This spring returns the catch lever of a rope clamp, which turns 53° on an axle in the cam; at full pull it may ask no more than 15 N from a thumb acting 13.8 mm from that axle. It has to fit in a pocket of the cam, round a 6 mm post on the axle's line, with 5 mm from axis to wall and 6.3 mm from the floor to the underside of the lever. Seen from the front, with angles from the toe direction, a straight pocket wall runs outward at 115°, and the 3 mm thick lever has a 2.5 mm eye 9 mm from the axis, at 150° when at rest, and pulling turns it clockwise. It gets wet and muddy, on 8,000 clamps a year.

The ring of space round the post suits a torsion spring, coiled from 1.1 mm stainless wire. At 8.2 mm mean diameter it clears the post by 0.55 mm and the pocket wall by 0.35 mm.

One leg lies along the straight wall. The other turns up in a 2 mm bend and hooks into the lever's eye, ending below the lever's front face, so the thumb side stays smooth.

About 4.5 turns fill the depth of the pocket and give 116 N mm per radian. Wound 27° at rest, the spring holds the lever with 55 N mm. At full pull it gives 161 N mm, which is 12 N at the thumb, and the wire reaches 1,230 MPa. Pulling winds the coil tighter, and its bore still clears the post.

CAD program (CadQuery, mm):

```python
"""Lever spring, drawn as fitted, with the lever at rest. Coil it with the hooked leg 27 degrees further anticlockwise, seen from the front."""

from math import acos, atan2, cos, degrees, hypot, radians, sin
import cadquery as cq

PLAY = 0.1
POCKET_R = 5
POCKET_FLOOR = -4.2
POCKET_WAY = 25
EYE_D, EYE_AT, EYE_WAY = 2.5, 9, 150  # takes the spring's hook
LEVER_SPRING = dict(wire=1.1, r=4.1, pitch=1.13, turns=4)
WALL_LEG = 6
HOOK_R = 2
HOOK_H = 1.4
HOOK_WAY = 55


def polar(r, angle):
    return cq.Vector(r * cos(radians(angle)), r * sin(radians(angle)), 0)


def spring_wire(first, last, hand, hook, r, pitch, turns):
    """Centre line of a torsion spring from one leg's tip to the other's; hand 1 winds to the right."""
    start, end = (degrees(atan2(tip.y, tip.x) + way * acos(r / hypot(tip.x, tip.y))) for tip, way in ((first, hand), (last, -hand)))
    high = pitch * (turns + hand * (end - start) % 360 / 360)
    helix = cq.Wire.makeHelix(pitch, high, r, lefthand=hand < 0)
    coil = helix.moved(cq.Location(cq.Vector(0, 0, first.z), cq.Vector(0, 0, 1), start)).Edges()[0]
    tip = cq.Vector(last.x, last.y, first.z + high)
    along = (tip - coil.endPoint()).normalized()
    bend_start = tip - along * hook
    bend_end = tip + cq.Vector(0, 0, hook)
    return cq.Wire.assembleEdges(
        [
            cq.Edge.makeLine(first, coil.startPoint()),
            coil,
            cq.Edge.makeLine(coil.endPoint(), bend_start),
            cq.Edge.makeTangentArc(bend_start, along, bend_end),
            cq.Edge.makeLine(bend_end, bend_end + cq.Vector(0, 0, HOOK_H)),
        ]
    )


def lever_spring_wire():
    """One leg lies on the wall of the cam's pocket, the other hooks into the lever; pulling winds it tighter."""
    half = LEVER_SPRING["wire"] / 2
    on_wall = (
        polar(POCKET_R - half, POCKET_WAY)
        + polar(WALL_LEG, POCKET_WAY + 90)
        + cq.Vector(0, 0, POCKET_FLOOR + half + PLAY)
    )
    in_eye = polar(EYE_AT, EYE_WAY) + polar(EYE_D / 2 - half, EYE_WAY + HOOK_WAY)
    return spring_wire(
        on_wall, in_eye, -1, HOOK_R, LEVER_SPRING["r"], LEVER_SPRING["pitch"], LEVER_SPRING["turns"]
    )


path = lever_spring_wire()
way = path.tangentAt(0)

result = (
    cq.Workplane(cq.Plane(origin=path.startPoint(), xDir=way.cross(cq.Vector(0, 0, 1)), normal=way))
    .circle(LEVER_SPRING["wire"] / 2)
    .sweep(path, transition="transformed")
)
```
